- In a robot's wrist, this gear turns the drive of the bend axis through a right angle. All distances run back from the wrist centre, where the two axes cross.
- Partner: a straight mitre gear, 25 teeth, module 4.
- Its own shaft comes from behind: a 32-tooth, module 1 involute spline from 66 to 88 mm, and a plain 35 mm journal from 102 mm on.
- It is carried by a double-row bearing, 65 x 120 x 38.1 mm, that starts at 70 mm. Shims in front of the bearing set the mesh.
- An inner shaft runs through it in a 20 x 47 x 14 mm ball bearing, at 48 to 62 mm, which this gear must hold.
- Torque 105 N m held, 159 N m peak; 1280 rpm, in grease.
- The teeth turn in a bore of 111 mm.
- 150 a year. The shop cannot grind teeth.

One piece has to be gear, bearing journal and bearing housing, so I build it as a stepped sleeve. It has 25 straight teeth, module 4, to match its partner, and is 105.7 mm over the tips, which leaves 2.7 mm all round in the bore.

Behind the teeth a 78 mm shoulder ends at 69 mm and leaves 1 mm for shims. From there a ground 65 mm seat runs to 130 mm. A grinding wheel cannot reach into a square corner, and the flat shims would ride on what it leaves, so the seat has a relief at the shoulder, 2 mm wide and 0.3 mm deep. The shims take up its first millimetre, and the second lies under the rounded edge of the bearing's ring, which loses no seat. In front, a 47 mm bore with a circlip groove holds the inner shaft's bearing; at the front face about 9 mm of steel remains between this bore and the tooth roots.

The spline carries the torque, and the plain bore behind it, pressed on the 35 mm journal, centres the gear. This bore is larger than the spline's roots, so the broach runs straight through.

It is turned from 16MnCr5, the teeth are milled and the spline broached. Then it is case-hardened and ground on its seats. Lapping with its partner makes up for the unground teeth.

The part in build123d (millimetres):

```python
"""Bend drive gear."""

from collections import namedtuple
from math import acos, ceil, copysign, cos, degrees, pi, radians, sin, sqrt, tan
from build123d import *

Bearing = namedtuple("Bearing", "bore d width")
Mitre = namedtuple("Mitre", "teeth front back")
Clip = namedtuple("Clip", "size groove thick slot width")  # DIN 471 on a shaft, DIN 472 in a bore
Groove = namedtuple("Groove", "d low high r", defaults=[0])


def polar(r, angle):
    return r * cos(radians(angle)), r * sin(radians(angle))


LEAD_IN = 0.8
FACE_CORNER = 10  # left by the mill on a pad
TIGHT = 0.04  # press fits
PITCH = {3: 0.5, 4: 0.7, 5: 0.8, 6: 1, 8: 1.25, 10: 1.5, 12: 1.75, 14: 1.5, 16: 2, 20: 2.5, 56: 4, 63: 1.5}  # M14, M56 and M63 are fine threads
TAP_DRILL = {3: 2.5, 4: 3.3, 5: 4.2, 6: 5, 8: 6.8, 10: 8.5, 12: 10.2, 14: 12.5, 16: 14, 20: 17.5, 56: 52, 63: 61.5}
GLAND_WIDTH = 4
BACKLASH = 0.075
PRESSURE_ANGLE = 20
SPLINE_MODULE = 1
MITRE_MODULE, MITRE_BACKLASH = 4, 0.1
BIG_MITRE = Mitre(25, 38, 60)
ROLL_BEARING = Bearing(55, 90, 18)  # 6011
BEND_BEARING = Bearing(65, 120, 38.1)  # 3213
TWIST_BEARING = Bearing(20, 47, 14)  # 6204
NEEDLES = Bearing(35, 42, 20)  # HK3520
BEND_STEADY, TWIST_STEADY = Bearing(35, 41, 35), Bearing(20, 24, 25)  # sintered bushes
BEND_SHIM = Bearing(65, 85, 1)
TWIST_BORE_CLIP = Clip(47, 49.5, 1.75, 1.85, 4.4)
BEND_SEAT, BEND_GEAR_END, TWIST_SEAT = 70, 130, 48  # back from the wrist centre
SHAFTS = [(ROLL_BEARING.bore + TIGHT / 2, BEND_STEADY.d), (NEEDLES.bore, TWIST_STEADY.d), (TWIST_BEARING.bore + 0.012, 0)]  # outside and inside; each is one length, the tubes honed to H8, the twist shaft k6
SPLINE_TEETH = (52, 32, 17)
BEND_PILOT = 102  # back from the wrist centre: the bend shaft is pressed into its gear up to here


def rounded(corners):
    """Corners (x, y) or (x, y, radius) as (entry, middle, exit, radius); a clockwise arc has a negative radius."""
    out = []
    for before, corner, after in zip([corners[-1], *corners], corners, [*corners[1:], corners[0]]):
        here, r = Vector(*corner[:2]), corner[2] if len(corner) > 2 else 0
        a, b = (Vector(*before[:2]) - here).normalized(), (Vector(*after[:2]) - here).normalized()
        half = acos(max(-1, a.dot(b))) / 2
        middle = here + (a + b).normalized() * (r / sin(half) - r) if r else here
        out.append((here + a * (r / tan(half)), middle, here + b * (r / tan(half)), copysign(r, -a.cross(b).Z)))
    return out


def outline(corners, plane=Plane.XY):
    path, edges = rounded(corners), []
    for (start, middle, end, r), following in zip(path, [*path[1:], path[0]]):
        edges += [Edge.make_three_point_arc(start, middle, end)] if r else []
        edges += [Edge.make_line(end, following[0])] if (following[0] - end).length > 1e-6 else []
    return plane * Face(Wire(edges))


def oblong(width, height, r=0, x=0, y=0):
    return [(x + a * width / 2, y + b * height / 2, r) for a, b in ((-1, -1), (1, -1), (1, 1), (-1, 1))]


def prism(corners, plane, height):
    return Solid.extrude(outline(corners, plane), plane.z_dir * height)


def turned(profile, plane=Plane.XY):
    """Corners (radius, height) revolved about the plane's normal."""
    return Solid.revolve(outline(profile, Plane(plane.origin, plane.x_dir, -plane.y_dir)), 360, Axis(plane.origin, plane.z_dir))


def barrel(d, low, high, plane=Plane.XY):
    return Solid.make_cylinder(d / 2, high - low, plane.offset(low))


def pilot_hole(cut):
    """Diameter and depth of the drill that goes before a tap or reamer."""
    return (TAP_DRILL[cut.d], cut.depth + ceil(2 * PITCH[cut.d])) if cut.kind == "tap" else (cut.d - 0.2, cut.depth + 0.5)


def machine(cuts):
    """Takes the machined features off the piece that is being built."""
    def shape(cut):
        if isinstance(cut.d, tuple):
            return prism(oblong(*(*cut.d, FACE_CORNER)[:3]), Plane.XY, cut.depth) if cut.kind == "face" else prism(oblong(*cut.d), Plane.XY, -cut.depth)
        r, deep = cut.d / 2, cut.depth
        if cut.kind in ("face", "spot"):
            return barrel(cut.d, 0, deep)
        if cut.kind in ("bore", "fit", "groove"):
            return barrel(cut.d, -deep, 0)
        if cut.kind in ("back", "step"):
            return turned([(r, 0), (cut.rough / 2, 0), (cut.rough / 2, -deep), (r, -deep)])
        if cut.kind == "ring":
            return turned(oblong(GLAND_WIDTH, deep, x=r, y=-deep / 2))
        if cut.kind == "seat":
            return turned([(0, 0), (r + LEAD_IN, 0), (r, -LEAD_IN), (r, -deep), (0, -deep)])
        if cut.kind == "mouth":
            return turned([(0, 0), (r + deep, 0), (0, -r - deep)])
        if cut.kind == "spigot":
            return turned([(r - LEAD_IN, 0), (cut.rough / 2, 0), (cut.rough / 2, -deep), (r, -deep), (r, -LEAD_IN)])
        d, end = (cut.d, deep) if cut.kind == "drill" else pilot_hole(cut)
        step = [] if cut.kind == "drill" else [(d / 2, -deep), (d / 2, -end)]
        return turned([(0, 0), (r, 0), (r, -deep), *step, (0, -end - (d <= 25) * d / 2 * tan(radians(20)))])

    for kinds in (("face",), ("bore", "spigot", "step", "back"), ("seat", "fit", "spot"), ("groove", "ring", "ream", "tap"), ("drill",), ("mouth",)):
        tools = [solid.moved(cut.plane.location * Pos(*p)) for cut in cuts if cut.kind in kinds for solid in [shape(cut)] for p in cut.points]
        if tools:
            add(tools, mode=Mode.SUBTRACT)


def flank(teeth, module, r, backlash=BACKLASH):
    """Half the angle that an involute tooth takes up at that radius, in degrees."""
    pitch, alpha = module * teeth / 2, radians(PRESSURE_ANGLE)
    roll = acos(min(1, pitch * cos(alpha) / r))
    return degrees((pi * module / 2 - backlash) / (2 * pitch) + tan(alpha) - alpha - tan(roll) + roll)


def spline_bore(teeth):
    return SPLINE_MODULE * (teeth - 1)


def spline_section(teeth):
    """What the broach takes out of a hub."""
    side = [(r, flank(teeth, SPLINE_MODULE, r, 0)) for rise in (-0.6, 0, 0.6, 1.2) for r in [SPLINE_MODULE * (teeth / 2 + rise)]]
    return [polar(r, 360 * k / teeth + way * angle) for k in range(teeth) for way in (-1, 1) for r, angle in side[::-way]]


def cut_hub_spline(teeth, low, high):
    add(prism(spline_section(teeth), Plane.XY.offset(low), high - low), mode=Mode.SUBTRACT)


def clip_groove(clip, face, way):
    """For a circlip that bears on this face and lies that way from it."""
    return Groove(clip.groove, *sorted((face, face + way * clip.slot)))


def cut_grooves(grooves, open_d):
    add([turned([(d / 2, low, r), (d / 2, high, r), (open_d / 2, high), (open_d / 2, low)]) for d, low, high, r in grooves], mode=Mode.SUBTRACT)


def mitre_gap(mitre):
    """One flank of a mitre gear's gap at the heel, from root to tip; the apex is the origin and the gap lies on +x."""
    cone, virtual = MITRE_MODULE * mitre.teeth / sqrt(2), mitre.teeth * sqrt(2)
    heights = [MITRE_MODULE * h for h in (-1.25, -0.6, -0.2, 0.2, 0.6, 1.2)]
    return [Vector(*polar((cone + h) / sqrt(2), (180 / virtual - flank(virtual, MITRE_MODULE, cone + h, MITRE_BACKLASH)) * sqrt(2)), (cone - h) / sqrt(2)) for h in heights]


def mitre_blank(mitre):
    """Front face, tip cone and back cone, as (radius, distance from the apex)."""
    pitch, rise = MITRE_MODULE * mitre.teeth / 2, MITRE_MODULE / sqrt(2)
    return [(mitre.front * (pitch + rise) / (pitch - rise), mitre.front), (pitch + rise, pitch - rise), (pitch + rise, pitch - rise + 1), (2 * pitch + 1 - mitre.back, mitre.back)]


def cut_mitre_teeth(mitre):
    heel = [*mitre_gap(mitre), *(Vector(p.X, -p.Y, p.Z) for p in mitre_gap(mitre)[::-1])]
    gap = Solid.make_loft([Wire.make_polygon([p * share for p in heel]) for share in (0.6, 1.06)], ruled=True)
    add([gap.moved(Rot(0, 0, 360 * k / mitre.teeth)) for k in range(mitre.teeth)], mode=Mode.SUBTRACT)


def stepped(*steps, edge=LEAD_IN):
    """The outside of a turned piece from steps (diameter, from, to), with its outer corners broken."""
    points = []
    for k, (d, low, high) in enumerate(steps):
        before, after = steps[k - 1][0] if k else 0, steps[k + 1][0] if k + 1 < len(steps) else 0
        points += [(d / 2 - edge, low), (d / 2, low + edge)] if d > before + 2 * edge else [(d / 2, low)]
        points += [(d / 2, high - edge), (d / 2 - edge, high)] if d > after + 2 * edge else [(d / 2, high)]
    return points


def bored(*steps, edge=0.5):
    """The inside of a turned piece, with a lead-in at both mouths."""
    points = [(d / 2, z) for d, *ends in steps for z in ends]
    (r0, low), (r1, high) = points[0], points[-1]
    return [(r0 + edge, low), (r0, low + edge), *points[1:-1], (r1, high - edge), (r1 + edge, high)]


def lathe_body(outside, inside=None):
    return turned([*outside, *(inside or [(0, outside[0][1]), (0, outside[-1][1])])[::-1]])


def mitre_profile(mitre, *steps):
    return [*mitre_blank(mitre), (steps[0][0] / 2, mitre.back), *stepped(*steps)[2:]]


BEND_DRIVER_SEAT = (BEND_BEARING.bore + TIGHT / 2, BEND_SEAT - BEND_SHIM.width, BEND_GEAR_END)
BEND_DRIVER = (mitre_profile(BIG_MITRE, (78, BIG_MITRE.back, BEND_DRIVER_SEAT[1]), BEND_DRIVER_SEAT),
               bored((TWIST_BEARING.d - TIGHT / 2, BIG_MITRE.front, TWIST_SEAT + TWIST_BEARING.width), (spline_bore(SPLINE_TEETH[1]), TWIST_SEAT + TWIST_BEARING.width, BEND_PILOT),
                     (SHAFTS[1][0] - TIGHT, BEND_PILOT, BEND_GEAR_END)))
BEND_DRIVER_CLIP = (TWIST_BORE_CLIP, TWIST_SEAT, -1)
BEND_DRIVER_RELIEF = Groove(BEND_DRIVER_SEAT[0] - 2 * 0.3, BEND_DRIVER_SEAT[1], BEND_DRIVER_SEAT[1] + 2, 0.2)  # for the grinding wheel's edge, so that the shims lie flat on the shoulder


def mitre_gear(mitre, profile, broached=(), cuts=()):
    with BuildPart() as gear:
        add(lathe_body(*profile))
        cut_mitre_teeth(mitre)
        if broached:
            add(prism(broached, Plane.XY, profile[0][-1][1]), mode=Mode.SUBTRACT)
        machine(cuts)
    return gear.part


with BuildPart() as gear:
    add(mitre_gear(BIG_MITRE, BEND_DRIVER))
    cut_grooves([clip_groove(*BEND_DRIVER_CLIP)], TWIST_BEARING.d - 2)
    cut_grooves([BEND_DRIVER_RELIEF], BEND_BEARING.bore + 2)
    cut_hub_spline(SPLINE_TEETH[1], BIG_MITRE.front, BEND_GEAR_END)

result = gear.part
```
